A roll cage stands on a vehicle's deck on two lengthwise feet, one at each side. Please design the foot.

Zero is the centreline of the front cross tube, which meets the foot from inboard; the rear one is at 546 mm. Both are 38 mm square and lie on the deck. On top of the foot land two more 38 mm square tubes. A brace centred at 5 mm rises rearward at 46° and leaves a footprint 53 mm long. The upright is at 529 mm and leans back 17°. If the vehicle lands upside down, 2.6 kN comes down the upright.

A hatch cover ends 35 mm ahead of zero. A leaning wall stands at 575 mm. On one side a cable connector is held by a 4.8 mm tapping screw at 464 mm, on top.

Rain reaches everything. Ten a year, two per cage.

All four neighbours are 38 mm square tube, so the foot is too: with equal widths, side walls stand over side walls and the welds run flush. S355 box with a 2 mm wall suits both sawing and welding.

Strength is no problem, because the upright lands 17 mm from the rear cross tube. 2.6 kN × 17 mm is 44 N m, and the section modulus is 3,284 mm³, so it sees 13 MPa.

The length follows from the ends. In front, the brace's footprint reaches 21.5 mm ahead of zero, and the rail goes to 25, which leaves 10 mm to the hatch. At the rear it ends at 565 mm, flush with the cross tube and 10 mm from the wall. That makes 590 mm, sawn square at both ends. Left open, these would let rain into the tube, so each gets a ribbed plug for 38 × 38 × 2 mm tube after painting; the plugs' 2 mm heads leave 8 mm to hatch and wall.

One 3.8 mm pilot in the top wall takes the connector's screw. Both rails get it, so there is only one part to make. On the rail without a connector the hole would let rain into the tube, so a 4.8 mm tapping screw with a sealing washer closes it, also after painting. The program draws the bare tube, without plugs, screw or washer.

CAD program (build123d, mm):

```python
"""Base rail. X runs rearward along the tube's axis from its front end, which is 25 mm ahead of the brief's zero; Y is up."""

from dataclasses import dataclass
from math import atan2, degrees, dist, radians, tan
from build123d import *

def heading(a, b):
    return degrees(atan2(b[1] - a[1], b[0] - a[0]))


@dataclass
class Tube:
    """A sawn length of box section between two points of its frame's plane."""
    section: tuple  # width in the plane, depth across it, wall
    start: tuple
    end: tuple
    cuts: tuple = (None, None)  # directions of the two cuts in the plane; None is square
    holes: tuple = ()  # (distance from the start, diameter, walls)
    bevel: float = 0  # of the first cut, out of the plane

    def __post_init__(self):
        self.length, self.heading = dist(self.start, self.end), heading(self.start, self.end)
        self.mitres = [0 if cut is None else (self.heading - cut) % 180 - 90 for cut in self.cuts]
        self.place = Pos(*self.start) * Rot(0, 0, self.heading)


RAIL = 38
WALL = 2
RAIL_BOX = (RAIL, RAIL, WALL)
GA11 = 3.04
PILOT = 3.8  # for the connector's screw; on the other rail a screw with a sealing washer closes it
DECK_Z = 480
DECK_TOP = DECK_Z + GA11
CAGE_XS = (-325, 265)
CAGE_Z = DECK_TOP + RAIL / 2
PLUG_X = 122
PLUG_SCREW = 42
BASE_RAIL = Tube(RAIL_BOX, (CAGE_XS[0], CAGE_Z), (CAGE_XS[1], CAGE_Z), holes=[(PLUG_X + PLUG_SCREW - CAGE_XS[0], PILOT, ["+Y"])])


def tube_wall(spec, along, wall):
    """A point on one wall of a tube, and the way out of it."""
    out = Vector(0, wall[1] == "Y", wall[1] == "Z") * (1 if wall[0] == "+" else -1)
    return Vector(along, out.Y * spec.section[0] / 2, out.Z * spec.section[1] / 2), out


spec = BASE_RAIL

width, depth, wall = spec.section
with BuildPart() as part:
    with BuildSketch(Plane.YZ.offset(-2 * width)):
        RectangleRounded(width, depth, wall)
        Rectangle(width - 2 * wall, depth - 2 * wall, mode=Mode.SUBTRACT)
    extrude(amount=spec.length + 4 * width)
    split(bisect_by=Plane((0, 0, 0), z_dir=(1, -tan(radians(spec.mitres[0])), -tan(radians(spec.bevel)))), keep=Keep.TOP)
    split(bisect_by=Plane((spec.length, 0, 0), z_dir=(1, -tan(radians(spec.mitres[1])), 0)), keep=Keep.BOTTOM)
    for along, diameter, walls in spec.holes:
        with Locations(*[Plane(point, z_dir=out) for point, out in (tube_wall(spec, along, w) for w in walls)]):
            Cylinder(diameter / 2, 2 * wall + 2, mode=Mode.SUBTRACT)

result = part.part
```
